This cover closes a small servo's gear case and carries the upper ends of its shafts. Datum: the case ledge it seats on, z up, origin at the case's centre.

- Case: 40.5 × 20.5 mm, R2. Its opening is 39.5 × 19.5 mm, 1 mm deep to the ledge, sealed by a 0.5 mm O-ring.
- Threads: M2 at (±17.9, ±7.9), M1.6 at (2.9, ±8.1); screws 10 mm long, set in thread locker that also seals under their heads.
- Output shaft at x = 10: 5.99 mm, bearing 6 × 10 × 2.5 from z = 5, then a 6 × 0.6 O-ring.
- Middle pin at x = -1: bush 3.52 mm, 1.6 long, its flange seating at z = 5.3.
- Far pin at x = -9.6: 1.5 mm, top at z = 6.8.
- Gears: 17.7 mm at x = 10 to z = 2.1; 14.3 mm at x = -1 to z = 4.75; 10 mm at x = -9.6 to z = 2, then 4.2 mm to z = 5.15.
- A 2 mm pin, 5.9 mm from the output axis and up to z = 4.3, must stop 100° each side of +x with 541 N.
- Horn hub above z = 9.2.
- Bearing load 380 N; splashes; 5,000 a year.

The bearing and both pins set the gear centres, so their seats must agree with each other and with the case. I mill the cover from 6061-T6 and cut spigot, bearing seat and pin seats in one clamping. The spigot's first 0.3 mm is a pilot with 0.03 mm of play. Below it the spigot steps in to leave 0.38 mm for the 0.5 mm ring.

The bearing seat is 9.99 mm for a light press. The shaft's ring needs a gland up to z = 8.25, but the main face lies at 7.6, so a conical boss adds 1 mm there. The gland's 20° lead-in lets the ring slide in uncut.

Two blocks left standing in the gear pocket are the stops. Each has a cup of 1.03 mm radius, so the pin bears on a surface and not on a line. Screw seats at z = 5.9 leave 4.1 mm of each screw in the case. A recess round the pin bosses saves mass.

The model, in CadQuery:

```python
"""Top cover. z = 0 is the underside of the closed case; the ledge that the brief measures from lies at TOP_LEDGE, 28.4."""

import cadquery as cq
from math import cos, radians, sin, tan

LENGTH, WIDTH, HEIGHT, CORNER_R = 40.5, 20.5, 36, 2
TOP_SEAM = 29.4
SEAM_GAP = 0.05
TOP_CHAMFER = 0.75
EDGE_BREAK = 0.15
LEAD_IN = 0.3
BOSS_D, BOSS_H = 13, 1
SCREW_X, SCREW_Y, SIDE_X, SIDE_Y = 17.9, 7.9, 2.9, 8.1
CORNER_SCREWS = [(sx * SCREW_X, sy * SCREW_Y) for sx, sy in ((1, 1), (-1, 1), (-1, -1), (1, -1))]
SIDE_SCREWS = [(SIDE_X, SIDE_Y), (SIDE_X, -SIDE_Y)]
SEAT_X, SEAT_Y, SEAT_R, SIDE_SEAT_W = 16, 6, 2, 3.8
TOP_SEAT_Z = 34.3
M16, M2 = 1.6, 2
CLEAR = {M16: 1.8, M2: 2.2}
RIM = 0.5
REBATE = 1
PILOT_PLAY = 0.03
PILOT_H = 0.3
GLAND = 0.38
TOP_LEDGE = TOP_SEAM - REBATE
OUTPUT_X = 10
LAST_CENTRES, FIRST_CENTRES = 11, 8.6
MIDDLE_X = OUTPUT_X - LAST_CENTRES
MOTOR_X = MIDDLE_X - FIRST_CENTRES  # the far pin stands over the motor
TRAVEL = 90
OVERTRAVEL = 10  # from each end of the driven range to its stop; braking from full speed takes 3
PINION_A_FACE = 2.6
PINION_C_FACE = 7.35
DECK_Z = 23
FLOAT = 0.05
GEAR_END_FLOAT = 0.15
FAR_PIN_D = 1.5
FAR_PIN_L = 9.8
FAR_PIN_Z = 25.4
BUSH_D, BUSH_FLANGE_T = 3.5, 0.3
GEAR_A_Z = DECK_Z + BUSH_FLANGE_T
CEILING_Z = GEAR_A_Z + PINION_A_FACE + PINION_C_FACE + GEAR_END_FLOAT + BUSH_FLANGE_T
WELL_R, OUTPUT_WELL_R, SIDE_BOSS_R, WELL_FILLET = 8.5, 9, 1.4, 1.6
BEARING_D = 10
BEARING_W = 2.5
OUTER_RING_BORE = 8.9
BEARING_FIT = 0.01
UPPER_BEARING_Z = 33.4
SHAFT_GLAND_D = 6.95
SHAFT_GLAND_H = 0.75
SHAFT_HOLE = 6.2
GLAND_LEAD_ANGLE, GLAND_LEAD_L, GLAND_EDGE_R = 20, 0.35, 0.1  # the shaft seal's lead-in, at the angle of ISO 3601-2
GLAND_MOUTH_D = SHAFT_GLAND_D + 2 * GLAND_LEAD_L * tan(radians(GLAND_LEAD_ANGLE))
STOP_R = 5.9
STOP_D = 2
STOP_PLAY = 0.03
STOP_BLOCK_Z, BEARING_PASS_R, WHEEL_C_ROOM_R, COVER_FILLET = 30.8, 5.4, 7.4, 1.1
ROOF_Z, ROOF_R, PIN_BOSS_R, COVER_BUSH_HOLE_L = 35, 7.2, 2.7, 1.7
BEARING_TOP = UPPER_BEARING_Z + BEARING_W
COVER_PIN_HOLE_L = FAR_PIN_Z + FAR_PIN_L + GEAR_END_FLOAT - CEILING_Z


def level(z, x=0):
    return cq.Workplane("XY", origin=(x, 0, z))


def body(bottom, top, inset=0):
    return (
        level(bottom)
        .rect(LENGTH - 2 * inset, WIDTH - 2 * inset)
        .extrude(top - bottom)
        .edges("|Z")
        .fillet(CORNER_R - inset)
    )


def stadium(radius, height, left=MOTOR_X, right=OUTPUT_X):
    return level(TOP_LEDGE, (left + right) / 2).slot2D(right - left + 2 * radius, 2 * radius).extrude(height)


def seated_face(height):
    """What stands of a cover's face between its screw seats."""
    corner_seats = (
        level(TOP_SEAT_Z)
        .rarray(2 * SEAT_X + WIDTH, 2 * SEAT_Y + WIDTH, 2, 2)
        .rect(WIDTH, WIDTH)
        .extrude(height)
        .edges("|Z")
        .fillet(SEAT_R)
    )
    side_seats = (
        level(TOP_SEAT_Z)
        .pushPoints([(x, 1.5 * y) for x, y in SIDE_SCREWS])
        .slot2D(SIDE_Y + SIDE_SEAT_W, SIDE_SEAT_W, 90)
        .extrude(height)
    )
    return level(TOP_SEAT_Z).rect(LENGTH, WIDTH).extrude(height).cut(corner_seats).cut(side_seats)


def well(height):
    """The gear well, the same in the middle case and the top cover."""
    return (
        stadium(WELL_R, height)
        .union(level(TOP_LEDGE, OUTPUT_X).circle(OUTPUT_WELL_R).extrude(height))
        .cut(level(TOP_LEDGE).pushPoints(SIDE_SCREWS).circle(SIDE_BOSS_R).extrude(height))
        .edges("|Z")
        .filter(lambda e: abs(abs(e.Center().y) - WELL_R) < 0.01 and abs(e.Center().x - SIDE_X) < SIDE_BOSS_R)
        .fillet(WELL_FILLET)
    )


def stop_track(height):
    """Room for the stop pin, the upper bearing and wheel C. The two blocks that are left are the stops, each with a cup that fits the pin."""
    track_d, end = 2 * OUTPUT_WELL_R - COVER_FILLET, TRAVEL + OVERTRAVEL
    plane = level(TOP_LEDGE, OUTPUT_X)
    track = (
        plane.moveTo(*polar(track_d, -end))
        .threePointArc(polar(track_d, 0), polar(track_d, end))
        .lineTo(0, 0)
        .close()
        .extrude(height)
        .edges("|Z")
        .edges("<X")
        .fillet(COVER_FILLET)
    )
    cups = (
        level(TOP_LEDGE, OUTPUT_X)
        .pushPoints([polar(2 * STOP_R, angle) for angle in (-end, end)])
        .circle(STOP_D / 2 + STOP_PLAY)
        .extrude(height)
    )
    bearing_pass = level(TOP_LEDGE, OUTPUT_X).circle(BEARING_PASS_R).extrude(height)
    return track.union(cups).union(bearing_pass).union(stadium(WHEEL_C_ROOM_R, height, right=MIDDLE_X))


def roof(height):
    """The recess that lightens the top cover, round the two pin bosses."""
    return (
        level(TOP_LEDGE)
        .moveTo(MIDDLE_X, ROOF_R)
        .lineTo(MOTOR_X, ROOF_R)
        .threePointArc((MOTOR_X - ROOF_R, 0), (MOTOR_X, -ROOF_R))
        .lineTo(MIDDLE_X, -ROOF_R)
        .lineTo(MIDDLE_X, -PIN_BOSS_R)
        .threePointArc((MIDDLE_X - PIN_BOSS_R, 0), (MIDDLE_X, PIN_BOSS_R))
        .close()
        .extrude(height)
        .edges("|Z")
        .edges(">X")
        .fillet(COVER_FILLET)
        .cut(level(TOP_LEDGE, MOTOR_X).circle(PIN_BOSS_R).extrude(height))
    )


def shaft_gland():
    """The shaft seal's gland, from the bearing's shoulder upward. Both edges of its lead-in are rounded."""
    return (
        cq.Workplane("XZ", origin=(OUTPUT_X, 0, BEARING_TOP))
        .polyline(
            [
                (0, -FLOAT),
                (OUTER_RING_BORE / 2, -FLOAT),
                (OUTER_RING_BORE / 2, 0),
                (GLAND_MOUTH_D / 2, 0),
                (SHAFT_GLAND_D / 2, GLAND_LEAD_L),
                (SHAFT_GLAND_D / 2, SHAFT_GLAND_H),
                (0, SHAFT_GLAND_H),
            ]
        )
        .close()
        .revolve(360, (0, 0, 0), (0, 1, 0))
        .faces("%CONE")
        .edges("%CIRCLE")
        .fillet(GLAND_EDGE_R)
    )


def polar(d, angle):
    return d / 2 * cos(radians(angle)), d / 2 * sin(radians(angle))


# The face between the screw seats, chamfered all round
cover = seated_face(HEIGHT - TOP_SEAT_Z).faces(">Z").edges().chamfer(TOP_CHAMFER)
cover = cover.union(body(TOP_SEAM + SEAM_GAP, TOP_SEAT_Z))
boss = cq.Solid.makeCone(BOSS_D / 2, BOSS_D / 2 - BOSS_H, BOSS_H, cq.Vector(OUTPUT_X, 0, HEIGHT))
cover = cover.union(cq.Workplane(obj=boss))

# Spigot: pilot and seal land
for inset, end in ((RIM + PILOT_PLAY, TOP_SEAM - PILOT_H), (RIM + GLAND, TOP_LEDGE)):
    cover = cover.union(body(end, TOP_SEAM + SEAM_GAP, inset))

# Gear pocket, stop track and roof recess
for pocket, top in ((well, STOP_BLOCK_Z), (stop_track, CEILING_Z), (roof, ROOF_Z)):
    cover = cover.cut(pocket(top - TOP_LEDGE))

# Bearing seat, shaft hole and pin seats
for x, d, depth in (
    (OUTPUT_X, BEARING_D - BEARING_FIT, BEARING_TOP - CEILING_Z),
    (OUTPUT_X, SHAFT_HOLE, HEIGHT),
    (MIDDLE_X, BUSH_D, COVER_BUSH_HOLE_L),
    (MOTOR_X, FAR_PIN_D, COVER_PIN_HOLE_L),
):
    cover = cover.cut(level(CEILING_Z, x).circle(d / 2).extrude(depth))
for x, d, lead_in in ((OUTPUT_X, BEARING_D, LEAD_IN), (MIDDLE_X, BUSH_D, EDGE_BREAK), (MOTOR_X, FAR_PIN_D, LEAD_IN)):
    cone = cq.Solid.makeCone(d / 2 + lead_in, d / 2 - lead_in, 2 * lead_in, cq.Vector(x, 0, CEILING_Z))
    cover = cover.cut(cq.Workplane(obj=cone))

# The shaft seal's gland; the mouth of its lead-in takes the unsqueezed ring and clears the bearing's inner ring
cover = cover.cut(shaft_gland())

for size, places in ((M2, CORNER_SCREWS), (M16, SIDE_SCREWS)):
    cover = cover.cut(level(TOP_LEDGE).pushPoints(places).circle(CLEAR[size] / 2).extrude(TOP_SEAT_Z - TOP_LEDGE))

result = cover
```
